An arc drawn as a fuse carrier opens should have somewhere to climb other than the contact jaws. This arcing horn sits above the jaws in service, on the upper face of a 2.5 mm steel back plate, held by two 4 mm rivets 16 mm apart. Measured outward from the rivets, the way the carrier leaves, the copper jaws end at 69 mm and their steel guides at 80 mm. The closed carrier's end cap is 30 mm across, has its upper edge rounded to a 5 mm radius, lies between 79 and 109 mm, and stands 10.5 mm higher than the plate's face. It must stay clear of the horn, also when recoil lifts it by 1 mm. Hook sticks will knock the horn, and it stays outdoors unpainted. Plan for 2,000 a year.

Hot gas rises, so an arc that starts at the jaws tends to climb to whatever live metal is above them. The horn offers it a strip that leads up and away. How well the arc follows is to be tested.

It is 1.5 mm stainless spring steel, laser cut and bent. It needs no coating that an arc could burn off, and it springs back when a hook stick knocks it.

From the rivets the strip runs flat on the plate, then leans upward past the carrier's cap with about 11 mm between them, far more than the recoil. Its end turns further away and reaches 100 mm out, 20 mm beyond the jaws' guides.

The strip is 34 mm wide at the rivets, where it is held, and narrows to 14 mm at the tip. The inside radii of the bends are at least 7.5 mm, five thicknesses, because spring-hard sheet cracks in tight bends.

The part in CadQuery (millimetres):

```python
"""Horn. X points up in service and Z outward; the rivets are at Z = 28 and the plate's upper face is at X = 3.5."""

import cadquery as cq

PLATE_X = 1
PLATE_T = 2.5
HORN_T, HORN_W, HORN_TIP, RIVET_Y, RIVET_Z, RIVET_HOLE = 1.5, 34, 14, 8, 28, 4.2
RIVETS = [(y, RIVET_Z) for y in (-RIVET_Y, RIVET_Y)]


def band(points, thickness, radius, width):
    """Bent strip that has one face on the points and its thickness to their right."""
    points = [cq.Vector(*p) for p in points]
    runs = [(b - a).normalized() for a, b in zip(points, points[1:])]
    normals = [cq.Vector(d.y, -d.x, 0) for d in runs]
    normals = [normals[0]] + normals + [normals[-1]]
    others = [
        p + (m + n) * (thickness / (1 + m.dot(n)))
        for p, m, n in zip(points, normals, normals[1:])
    ]
    outline = [(p.x, p.y) for p in points + others[::-1]]
    strip = cq.Workplane("XZ").polyline(outline).close().extrude(width / 2, both=True)

    # both faces of a bend share one axis
    for i in range(1, len(points) - 1):
        left_turn = normals[i].cross(normals[i + 1]).z > 0
        other_radius = radius + thickness if left_turn else radius - thickness
        for p, r in ((points[i], radius), (others[i], other_radius)):
            corner = cq.selectors.NearestToPointSelector((p.x, 0, p.y))
            strip = strip.edges("|Y").edges(corner).fillet(r)
    return strip


back = PLATE_X + PLATE_T
horn = band([(back, RIVET_Z - 10), (back, 46), (20, 83), (26, 117), (54, 128)], HORN_T, 9, HORN_W)

front = (
    cq.Workplane("YZ")
    .polyline([
        (-HORN_W / 2, 0), (HORN_W / 2, 0), (HORN_W / 2, 85), (HORN_TIP / 2, 112),
        (HORN_TIP / 2, 135), (-HORN_TIP / 2, 135), (-HORN_TIP / 2, 112), (-HORN_W / 2, 85),
    ])
    .close()
    .extrude(60)
)
rivet_holes = cq.Workplane("YZ").pushPoints(RIVETS).circle(RIVET_HOLE / 2).extrude(60)

result = horn.intersect(front).cut(rivet_holes)
```
